The hook at the end of a puller's arm reaches behind a gear and drags it off its shaft. Measure from the bolt that joins hook and arm.

- Arm: 18 mm thick and 40 mm wide. It ends 59.9 mm past the bolt, but its outer 24 mm of width run on to 67.9 mm. Across the thickness, the end's corners are chamfered 2 mm, and those of the longer part 3 mm.
- Bolt: plain shank of 17 mm, 34 mm long under the head. It alone cannot stop the hook from turning outward.
- The arm's centreline is 103 mm from the tool's axis when closed, and the arm opens to 30 degrees.
- Closed, the hook must hold a 100 mm part by at least 8 mm of its radius. The gripping edge should lie at least 130 mm past the bolt.
- Pull: 65.3 kN, possibly all on the toe's tip.
- The arm's outer edge carries a cover plate over the joint; stay below that edge.
- 3,000 a year, in rain and grit.

The curved shape, the load and 3,000 pieces a year point to a drop forging, in 42CrMo4 hardened to 45 HRC and coated with zinc flake. It is symmetrical about its middle plane, where the dies part. Square sides would stick in the dies, so they lean inward from that plane by at least 5 degrees: 19 mm × tan 5° = 1.7 mm at the hook's flat sides. The straight back thus needs no milling: the slot takes away its highest line, and beside the slot it lies 1.3 mm below the arm's edge. The underside lies 22.5 mm from the arm's centreline where the dies part. At 20 mm the draft would leave the fork too low, and its end would carry about 940 MPa instead of 810. On the toe's face the draft is added outside, and milled off to leave the face flat and square.

The toe's tip lies 144 mm past the bolt and 63 mm inside the arm's line, so it holds a 100 mm part by 10 mm at the middle of the toe. The draft makes the toe's sides 1.6 mm shorter. Its face is raked 12 degrees and sits square on the work when the arm is open by that much. The root has a 3.5 mm radius.

A fork straddles the arm with an 18.2 mm slot and two 9.9 mm cheeks. Inside it a ledge bears on the arm's longer outer part and stops the hook turning: 65.3 kN × 63 / 64 mm = 64 kN.

The fork's end is the weak section, at about 810 MPa before the effect of its 2 mm corners, against a yield near 1,300. Cracks should be looked for there first. Beyond it, hollows 6 mm deep in both sides save weight.

The part in FreeCAD (millimetres):

```python
"""Hook."""

import math

import FreeCAD as App
import Part
from FreeCAD import Vector

PIN_PLAY, SIDE_PLAY = 0.1, 0.1
ARM_W = 40
ARM_T = 18
HOOK_T, HOOK_ROOT, HOOK_SLOT, SLOT_R = 38, 23, 60, 2
TONGUE_L = 8
LEDGE_AT = -4
LEDGE_R = 3.5
PLATE_GAP = 0.5
BEND_AT, BACK_R, THROAT_R, NOSE_R, ROOT_R = 62, 148, 170, 22, 3.5
TOE_TIP, TOE_LAND, TOE_RAKE, TOE_BACK = (144, -63), 14, 12, 31
POCKET_FROM, POCKET_RAMP, POCKET_TO, POCKET_DEPTH, POCKET_R, FLANGE = 70, 112, 138, 6, 4, 8
HOOK_BACK = ARM_W / 2 - PLATE_GAP
HOOK_UNDER = -ARM_W / 2 - 2.5  # makes up for the height that the draft takes from the fork
DRAFT = 5  # degrees, from the parting line at z = 0
INSET = HOOK_T / 2 * math.tan(math.radians(DRAFT))
SIDE_BACK_R, SIDE_THROAT_R = 146, 172  # the bends at the hook's flat sides
HOOK_PIN = 17
HOOK_HOLE = HOOK_PIN + PIN_PLAY


def edge_at(shape, point):
    """The edge whose middle is nearest to point."""
    return min(shape.Edges, key=lambda e: (e.CenterOfMass - point).Length)


def meet_bend(start, lean, top, radius):
    """Where a line from start, leaning from +y towards +x, meets the bend that begins at height top."""
    ux, uy = math.sin(math.radians(lean)), math.cos(math.radians(lean))
    dx, dy = start[0] - BEND_AT, start[1] - (top - radius)
    along = dx * ux + dy * uy
    t = -along + math.sqrt(along**2 - dx**2 - dy**2 + radius**2)
    return start[0] + t * ux, start[1] + t * uy


def bend_middle(end, top, radius):
    """The point halfway along the bend that begins at height top and runs to end."""
    half = math.asin((end[0] - BEND_AT) / radius) / 2
    return BEND_AT + radius * math.sin(half), top - radius + radius * math.cos(half)


def hook_outline(z, inset, back_r, throat_r):
    """The outline at height z, inset from the parting line; the toe's face is milled and stays in its plane."""
    rake = math.radians(TOE_RAKE)
    back, under, width = HOOK_BACK - inset, HOOK_UNDER + inset, TOE_LAND - inset
    tip = (TOE_TIP[0] + inset * math.sin(rake), TOE_TIP[1] + inset * math.cos(rake))
    land = (tip[0] + width * math.cos(rake), tip[1] - width * math.sin(rake))
    face = meet_bend(tip, TOE_RAKE, under, throat_r)
    nose = meet_bend(land, TOE_BACK, back, back_r)
    root_end = Part.makePolygon([
        Vector(BEND_AT, under, z),
        Vector(inset - HOOK_ROOT, under, z),
        Vector(inset - HOOK_ROOT, back, z),
        Vector(BEND_AT, back, z),
    ])
    back_bend = Part.Arc(
        Vector(BEND_AT, back, z),
        Vector(*bend_middle(nose, back, back_r), z),
        Vector(*nose, z),
    ).toShape()
    toe = Part.makePolygon([Vector(*p, z) for p in (nose, land, tip, face)])
    throat_bend = Part.Arc(
        Vector(*face, z),
        Vector(*bend_middle(face, under, throat_r), z),
        Vector(BEND_AT, under, z),
    ).toShape()
    # A straight block is rounded first, and gives the outline
    wire = Part.Wire(root_end.Edges + [back_bend] + toe.Edges + [throat_bend])
    block = Part.Face(wire).extrude(Vector(0, 0, HOOK_T))
    block = block.makeFillet(NOSE_R, [edge_at(block, Vector(*nose, z + HOOK_T / 2))])
    block = block.makeFillet(ROOT_R, [edge_at(block, Vector(*face, z + HOOK_T / 2))])
    return min(block.Faces, key=lambda f: f.CenterOfMass.z).OuterWire


def hook_blank():
    """The forging, whose sides lean inward from the parting line."""
    outlines = [
        hook_outline(-HOOK_T / 2, INSET, SIDE_BACK_R, SIDE_THROAT_R),
        hook_outline(0, 0, BACK_R, THROAT_R),
        hook_outline(HOOK_T / 2, INSET, SIDE_BACK_R, SIDE_THROAT_R),
    ]
    return Part.makeLoft(outlines, True, True)


def hook_pocket():
    """The forged hollow in the hook's upper side, carried on above its face."""
    top, floor, rim = HOOK_T / 2, HOOK_T / 2 - POCKET_DEPTH, BACK_R - FLANGE
    y = 2 * ARM_W
    # The ramp leaves the floor tangentially
    half = math.atan2(POCKET_DEPTH, POCKET_TO - POCKET_RAMP)
    ramp_r = (POCKET_TO - POCKET_RAMP) / math.sin(2 * half)
    ramp = Part.Arc(
        Vector(POCKET_RAMP, y, floor),
        Vector(POCKET_RAMP + ramp_r * math.sin(half), y, floor + ramp_r * (1 - math.cos(half))),
        Vector(POCKET_TO, y, top),
    ).toShape()
    sides = Part.makePolygon([
        Vector(POCKET_TO, y, top),
        Vector(POCKET_TO + 6, y, top + 3),
        Vector(POCKET_FROM - 7, y, top + 3),
        Vector(POCKET_FROM - 4, y, top),
        Vector(POCKET_FROM, y, top),
        Vector(POCKET_FROM + POCKET_DEPTH, y, floor),
        Vector(POCKET_RAMP, y, floor),
    ])
    hollow = Part.Face(Part.Wire([ramp] + sides.Edges)).extrude(Vector(0, -4 * ARM_W, 0))
    hollow = hollow.makeFillet(POCKET_R, [
        edge_at(hollow, Vector(POCKET_FROM, 0, top)),
        edge_at(hollow, Vector(POCKET_FROM + POCKET_DEPTH, 0, floor)),
    ])
    disc = Part.makeCone(
        rim - 1, rim + 0.7, POCKET_DEPTH + 4, Vector(BEND_AT, HOOK_BACK - BACK_R, floor)
    )
    bottom = min(disc.Faces, key=lambda f: f.CenterOfMass.z)
    disc = disc.makeFillet(POCKET_R, bottom.Edges)
    return hollow.common(disc)


def slot_box(length, width, y, radius):
    """A box as high as the slot, from y on, with its edges along y rounded."""
    height = ARM_T + 2 * SIDE_PLAY
    box = Part.makeBox(length, width, height, Vector(-length / 2, y, -height / 2))
    edges = [e for e in box.Edges if abs(e.tangentAt(e.FirstParameter).y) > 0.99]
    return box.makeFillet(radius, edges)


pocket = hook_pocket()
slot = slot_box(2 * HOOK_SLOT, 2 * ARM_W, -ARM_W, SLOT_R)
ledge = slot_box(2 * (HOOK_SLOT + TONGUE_L), ARM_W, LEDGE_AT, LEDGE_R)
hook = (
    hook_blank()
    .cut(pocket)
    .cut(pocket.mirror(Vector(0, 0, 0), Vector(0, 0, 1)))
    .cut(slot)
    .cut(ledge)
    .cut(Part.makeCylinder(HOOK_HOLE / 2, 2 * HOOK_T, Vector(0, 0, -HOOK_T)))
    .removeSplitter()
)

result = hook
Part.show(result)
```
